- The conductor of a two-pole induction rotor: its bars and end rings carry the current that makes 1.6 N m at about 2,800 rpm.
- Rotor core: 62 mm long, 55.4 mm across after grinding. It has 16 closed slots, skewed 20° over the length. Each is pear-shaped, 5.8 mm wide round a centre at 24.3 mm radius and 4.4 mm wide round one at 20.8 mm.
- Both core faces are free for the rings. The shaft there is at most 21.5 mm across.
- The finished rotor passes through a stator bore of 56 mm.
- Beyond the core, the winding heads leave 58 mm diameter. Inside them, the nearest fixed part is 22 mm from the core's face.
- The rotor is balanced after assembly.
- Our foundry casts aluminium alloys but no pure aluminium.
- 20,000 a year.

Pure aluminium would be the usual choice, but the foundry does not cast it. I use A356, which conducts about 40% IACS, and make up for some of that with section. It is cast in a gravity die, straight through the slots of the preheated core, so bars and rings are one piece with no joints to add resistance.

The slots fix the bars at about 39 mm² each. The rings are mine to size. In a two-pole cage with 16 bars, a ring carries 1 / (2 sin 11.25°) = 2.6 times the current of a bar. Rings 12 mm thick, from 26 to 55 mm diameter, have about 167 mm², or 4.3 times a bar, so they run at a lower current density than the bars.

At 55 mm the rings stay below the ground core and clear the stator bore by 0.5 mm all round. Their flanks taper for the die, and they leave metal to drill for balance.

The part in FreeCAD (millimetres):

```python
"""Rotor cage."""

import math
import FreeCAD as App
import Part
from FreeCAD import Vector

CORE_LEN = 62
SLOTS = 18
BARS, BAR_ENDS, SKEW, END_RING_T, END_RING_DS = 16, ((24.3, 5.8), (20.8, 4.4)), 360 / SLOTS, 12, (55, 26)  # a bar's ends: (radius of the centre, diameter)


def rotor_bars():
    """Pear-shaped, so that the teeth between them are parallel; skewed by one stator slot."""
    (outer, wide), (inner, narrow) = BAR_ENDS
    lean = (wide - narrow) / 2 / (outer - inner)
    flank = [Vector(r - d / 2 * lean, d / 2 * math.sqrt(1 - lean**2), 0) for r, d in BAR_ENDS]
    other = [Vector(p.x, -p.y, 0) for p in flank]
    section = Part.Wire([
        Part.Arc(other[0], Vector(outer + wide / 2, 0, 0), flank[0]).toShape(),
        Part.makeLine(flank[0], flank[1]),
        Part.Arc(flank[1], Vector(inner - narrow / 2, 0, 0), other[1]).toShape(),
        Part.makeLine(other[1], other[0]),
    ])
    spine = Part.Wire([Part.makeLine(Vector(0, 0, 0), Vector(0, 0, CORE_LEN))])
    helix = Part.makeHelix(CORE_LEN * 360 / SKEW, CORE_LEN, 1)
    sweep = Part.BRepOffsetAPI.MakePipeShell(spine)
    sweep.setAuxiliarySpine(helix, True, 0)
    sweep.add(section)
    sweep.build()
    sweep.makeSolid()
    bar = sweep.shape()
    return [bar.rotated(Vector(0, 0, 0), Vector(0, 0, 1), i * 360 / BARS) for i in range(BARS)]


outer, inner = (d / 2 for d in END_RING_DS)
base = Vector(0, 0, -END_RING_T)
ring = Part.makeCone(outer - 0.5, outer, END_RING_T, base).cut(
    Part.makeCone(inner + 0.7, inner, END_RING_T, base)
)
top_ring = ring.mirror(Vector(0, 0, CORE_LEN / 2), Vector(0, 0, 1))
cage = ring.multiFuse([top_ring] + rotor_bars())

result = cage
Part.show(result)
```
